A solar field robot has a light metal frame, and this cross member closes its front. It spans the 2120 mm between the inner faces of the two side rails. Take the middle of its top face as datum, x across the robot. The plastic nose rests on the top and is held by eight M4 screws at x = ±165, ±465, ±765 and ±1045, 14 mm forward of the middle; it must be able to slide there as it warms. Two tank trays hang underneath, 41.5 mm below the datum, each on two M8 bolts at x = ±197 and ±593 on the centre line. A full tray puts 180 N on its two bolts, and bumps double that. All screws are set from outside, in rain and dust. We need 25 a year.

The screws come from outside into a member that nobody can reach into, so a closed tube with blind rivet nuts suits it. I saw it from 40 × 40 × 2 tube of 6063-T6, which welds well to the side rails, and drill it in a jig.

The 40 mm height and the 1.5 mm heads of the M8 rivet nuts make up the distance from nose to trays. The 40 mm width is needed too: the M4 nuts sit 14 mm off centre, and a 30 mm tube would end 1 mm beyond their axes.

Taken as resting on its ends only, the beam sees 180 × 0.863 − 90 × 0.396 = 120 N m in the middle. At an 11 mm hole for an M8 nut the section modulus is about 3000 mm³, so the stress is 40 MPa, or 80 with bumps. That is under half the alloy's yield.

The M4 holes are countersunk, so that their nuts lie flush and the nose slides over them.

The model, in CadQuery:

```python
"""Front beam. Origin: the middle of the tube, 20 mm below the middle of its top face; the front is toward -y."""

import cadquery as cq

RIVET_NUT_HOLE = 11
FLUSH_NUTS = {4: (6, 10.5, 4.5), 5: (7, 12.5, 5.5)}  # rivet nuts with small countersunk heads: hole, length, thread
SIDES = (-1, 1)
HALF_WIDTH = 1100
TUBE_WALL = 2
SIDE_RAIL_W = 40
BEAM_L = 2 * (HALF_WIDTH - SIDE_RAIL_W)
FRONT_BEAM, FRONT_BEAM_Y = 40, -256
LEDGE_SCREW_X = (165, 465, 765, 1045)
LEDGE_SCREW_Y = -270
BAY_X = 395
BAY_W = 360
TRAY_BOLT_X = BAY_W / 2 + 18

TRAY_BOLTS_X = [s * BAY_X + t * TRAY_BOLT_X for s in SIDES for t in SIDES]
FLUSH_NUT_HOLE = FLUSH_NUTS[4][0]
BORE_W = FRONT_BEAM - 2 * TUBE_WALL

beam = (
    cq.Workplane("XY")
    .box(BEAM_L, FRONT_BEAM, FRONT_BEAM)
    .cut(cq.Workplane("XY").box(BEAM_L, BORE_W, BORE_W))
    .faces(">Z")
    .workplane(origin=(0, 0, 0))
    .pushPoints([(s * x, LEDGE_SCREW_Y - FRONT_BEAM_Y) for s in SIDES for x in LEDGE_SCREW_X])
    .cskHole(FLUSH_NUT_HOLE, FLUSH_NUT_HOLE + 1, 90, depth=TUBE_WALL)
    .faces("<Z")
    .workplane(origin=(0, 0, 0))
    .pushPoints([(x, 0) for x in TRAY_BOLTS_X])
    .hole(RIVET_NUT_HOLE, depth=TUBE_WALL)
)

result = beam
```
